Where a level 16 mm tie rod passes through a leaning leg of a press stand, the flange stands 12.5° off square to the rod, and a piece is needed between that flange and the M16 nut on its inner side, so that the nut seats squarely. The rod's axis runs 20 mm from the inner face of the leg's other flange, the two flanges meet in a square inner corner without a radius, and the room inside the leg ends 45 mm from that face; the piece must not turn when the nut, 24 mm across flats, is tightened. The leg's lean turns 1.7 kN of load into about 0.4 kN along the rod, the shop is dry, and one design must fit both left-hand and right-hand legs, four to a stand and 800 a year.

The nut needs a face square to the rod, and the flange is 12.5° away from that. I mill a 35 mm square plate of S235 as a wedge of that angle, 7 mm thick at the rod and about 3 to 11 mm from edge to edge.

Each face slopes by half the angle from the middle plane, and the hole is square to that plane. The two faces are therefore mirror images, so the plate, turned over, fits a leg of the other hand.

The hole sits 2.4 mm off centre, which brings one edge up against the leg's other flange. That edge stops the plate from turning with the nut.

The rod crosses the hole at 6.25°. It needs about 16.1 + 7 × tan 6.25° = 16.9 mm, and the hole is 18 mm. The tightened nut loads the plate far more than the 0.4 kN along the rod: at 64 Nm it clamps with about 64 / (0.2 × 0.016) = 20,000 N. Its seat, 22.5 mm across outside and 18 mm inside, has 143 mm², so the pressure is 140 N/mm². S235 yields at 235 N/mm², so plain mild steel is ample.

CAD program (OpenSCAD, mm):

```openscad
// Long rod plate.

$fn = 96;

RUN = 0.04;  // play between the plate's edge and the leg's other flange
LEG_T = 5;
FEET_X = 300;  // the legs' outer corners on the floor
FEET_Y = 275;
LEG_LEAN_X = 12.5;
LEG_LEAN_Y = 9.5;
ROD_HOLE = 18;
LONG_ROD_Y = 225;
LONG_ROD_Z = 146;
TAPER_W = 35;
TAPER_T = 7;
X = [1, 0, 0];
Z = [0, 0, 1];

function unit(v) = v / norm(v);

// the front leg on the lever side
LEG_AXIS = [tan(LEG_LEAN_X), tan(LEG_LEAN_Y), 1];
LEG_ORIGIN = [-FEET_X, -FEET_Y, 0];
LEG_X = [cos(LEG_LEAN_X), 0, -sin(LEG_LEAN_X)];
LEG_Y = cross(unit(LEG_AXIS), LEG_X);
ROD_ORIGIN = [0, -LONG_ROD_Y, LONG_ROD_Z];

// Where the tie rod's axis lies so deep in the leg's flange.
function rod_seat(depth) =
    ROD_ORIGIN + X * (((LEG_ORIGIN - ROD_ORIGIN) * LEG_X + depth) / (X * LEG_X));

// The middle plane of the taper plate inside the leg, with its origin on the tie rod; -X points at the other flange.
taper_origin = rod_seat(LEG_T + TAPER_T / 2);
taper_z = unit(X + LEG_X);
taper_x = unit(LEG_Y - taper_z * (LEG_Y * taper_z));
taper_y = cross(taper_z, taper_x);

// The x of the plate's middle, and the normal of its face toward the leg.
gauge = (taper_origin - LEG_ORIGIN) * LEG_Y;
middle = round(10 * (TAPER_W / 2 + LEG_T + RUN - gauge)) / 10;
slant = [LEG_X * taper_x, LEG_X * taper_y, LEG_X * taper_z];

// Everything beyond the slanted face toward the leg.
module beyond_face() {
    size = 4 * TAPER_W;
    rotate(a = acos(slant[2]), v = cross(Z, slant))
        translate([-size / 2, -size / 2, -TAPER_T / 2 - size])
            cube(size);
}

difference() {
    translate([middle, 0, 0])
        cube([TAPER_W, TAPER_W, 2 * TAPER_T], center = true);

    // the faces toward leg and nut
    beyond_face();
    mirror(Z) beyond_face();

    cylinder(d = ROD_HOLE, h = 2 * TAPER_T, center = true);
}
```
